Two AA cells lie side by side in a bath toy's holder, 57 mm long and 31.8 mm wide, and this part closes it so that a child can't reach them without a tool. From the holder's front face and the hull's axis: the rim is 2.4 mm below the axis, the cells and the holder's end walls rise to 2.9 mm above it, bosses for 2.2 mm waisted screws (neck 1.5 x 7 mm) end 3.0 mm above it at 2.3 mm back and 2.15 mm to one side and at 54.7 mm back and 2.15 mm to the other, and a hull latch 8 mm wide, its arm 10.2 mm up and its barb reaching down to 9.0 mm, must hold the holder from about 41 mm back. Two switch tips, pressed back by 1 mm, bear on the front face with 1.2 N each and sweep an arc of 10.2 mm radius as the toy's head is unscrewed at 3 mm a turn. All parts must stay within 17 mm of the axis, and within 15.5 mm at the front face, from where the room widens to 17 mm over 3 mm, and the screws may not fall out.

The cover is an arched ABS moulding with 1.1 mm walls. Its ends are open, and the holder's end walls fill them with 0.1 mm of play. It parts at the rim and draws straight up, so the mould has no slides.

The screw holes are 1.8 mm. Each 2.2 mm thread is screwed through once, and the 1.5 mm neck then hangs loose in the hole, so an undone screw stays with the cover.

A tooth 9 mm wide rises to 10.1 mm above the axis. It overlaps the latch's barb by 1.1 mm and passes 0.1 mm under its arm.

The arch alone ends about 4 mm above the axis, and the switch tips would drop off it. A front tab, flush with the holder's face, carries the track out to 12.8 mm radius; its draft thins it from 1.2 mm at the arch to 1.0 mm at the top. It is also the grip for pulling the holder out. A notch in it gives the front screw's head and driver room. The tips lift off within a third of a turn, before the first of them comes to the notch.

The part in FreeCAD (millimetres):

```python
"""Cell cover. X runs aft along the hull's axis, with the holder's front face at X = -45; Z is up."""

import math

import FreeCAD as App
import Part
from FreeCAD import Vector

DRAFT = 0.7  # degrees, on the ends, the tab and its notch, and the tooth
SLOPE = math.tan(math.radians(DRAFT))
HULL_R = 23.5
BULKHEAD_X = 12
LATCH_W = 8
LATCH_Z = 10.2
BARB_PLAY = 0.1
CELL_Y, CELL_Z, BAY_R = 7.4, -4.4, 7.4
HOLDER_L = 57
HOLDER_WALL = 1.1
HOLDER_X = BULKHEAD_X - HOLDER_L / 2
HOLDER_FRONT = BULKHEAD_X - HOLDER_L
HOLDER_TAPER = ((HOLDER_FRONT, 15.5), (HOLDER_FRONT + 3, 17.1))  # (x, radius) of the cone that clears the nose
RIM_Z, ROOF = CELL_Z + 2, CELL_Z + BAY_R  # where the cover meets the holder, and its underside
SCREW_HOLE = 1.8
SCREWS = ((HOLDER_FRONT + 2.3, 2.15), (BULKHEAD_X - 2.3, -2.15))  # beside the minus ends
TOOTH_X, TOOTH_L = -4, 1.6
TAB_R, TAB_THICK, TAB_NOTCH = 12.8, 1.4, 5.2  # the cover's front tab: a grip, and the switch leaf's track
X_AXIS = Vector(1, 0, 0)


def holder_cone(inset):
    """What the holder may fill of the nose."""
    (x0, r0), (x1, r1) = HOLDER_TAPER
    rise = (r1 - r0) / (x1 - x0)
    less = inset * math.hypot(1, rise)
    length = HOLDER_L + 2
    start = r0 - rise - less
    return Part.makeCone(start, start + length * rise, length, Vector(x0 - 1, 0, 0), X_AXIS)


def drafted(length, width, x, z, height):
    """A block that tapers up from z."""
    l, w, less = length / 2, width / 2, height * SLOPE
    # a wedge tapers along Y, so it is stood up
    block = Part.makeWedge(
        x - l, z, -w, -w + less, x - l + less,
        x + l, z + height, w, w - less, x + l - less,
    )
    return block.rotated(Vector(0, 0, 0), X_AXIS, 90)


def arch(inset):
    """The cover's outer shape above the rim; with an inset, the room under it."""
    r = ROOF - RIM_Z
    c = CELL_Y + BAY_R - r
    r += HOLDER_WALL - inset
    d = r * math.sqrt(0.5)

    def at(y, z):
        return Vector(HOLDER_FRONT - 1, y, RIM_Z + z)

    outline = Part.Wire([
        Part.Arc(at(-c - r, 0), at(-c - d, d), at(-c, r)).toShape(),
        Part.LineSegment(at(-c, r), at(c, r)).toShape(),
        Part.Arc(at(c, r), at(c + d, d), at(c + r, 0)).toShape(),
        Part.LineSegment(at(c + r, 0), at(-c - r, 0)).toShape(),
    ])
    solid = Part.Face(outline).extrude(Vector(HOLDER_L + 2, 0, 0))
    return solid.common(holder_cone(inset + 0.15).translated(Vector(0, 0, RIM_Z)))


low = ROOF + HOLDER_WALL / 2

# flush with the holder's front, and notched for the screw
tab = Part.makeCylinder(TAB_R, 2, Vector(HOLDER_FRONT, 0, 0), X_AXIS)
tab = tab.common(drafted(TAB_THICK, 2 * HULL_R, HOLDER_FRONT + TAB_THICK / 2, RIM_Z, HULL_R))
notch_y = SCREWS[0][1]
narrow = TAB_NOTCH / 2
wide = narrow + TAB_R * SLOPE
notch = Part.Face(Part.makePolygon([
    Vector(HOLDER_FRONT - 1, notch_y - narrow, low),
    Vector(HOLDER_FRONT - 1, notch_y + narrow, low),
    Vector(HOLDER_FRONT - 1, notch_y + wide, low + TAB_R),
    Vector(HOLDER_FRONT - 1, notch_y - wide, low + TAB_R),
    Vector(HOLDER_FRONT - 1, notch_y - narrow, low),
])).extrude(Vector(4, 0, 0))
below = Part.makeBox(4, 2 * HULL_R, HULL_R, Vector(HOLDER_FRONT - 1, -HULL_R, RIM_Z + 2 - HULL_R))
tab = tab.cut(notch).cut(below)

cover = arch(0).common(drafted(HOLDER_L, 2 * HULL_R, HOLDER_X, RIM_Z, HULL_R))
cover = cover.fuse(tab).removeSplitter()
cover = cover.cut(arch(HOLDER_WALL))

# the latch holds it
tooth_top = LATCH_Z - BARB_PLAY
tooth = drafted(TOOTH_L + 0.16, LATCH_W + 1, TOOTH_X + TOOTH_L / 2, low, tooth_top - low)
tooth = tooth.makeChamfer(0.3, [
    e for e in tooth.Edges
    if e.CenterOfMass.z > tooth_top - 0.01 and e.BoundBox.XLength < 0.01
])
cover = cover.fuse(tooth).removeSplitter()

for x, y in SCREWS:
    cover = cover.cut(Part.makeCylinder(SCREW_HOLE / 2, HOLDER_WALL, Vector(x, y, ROOF)))

result = cover.removeSplitter()
Part.show(result)
```
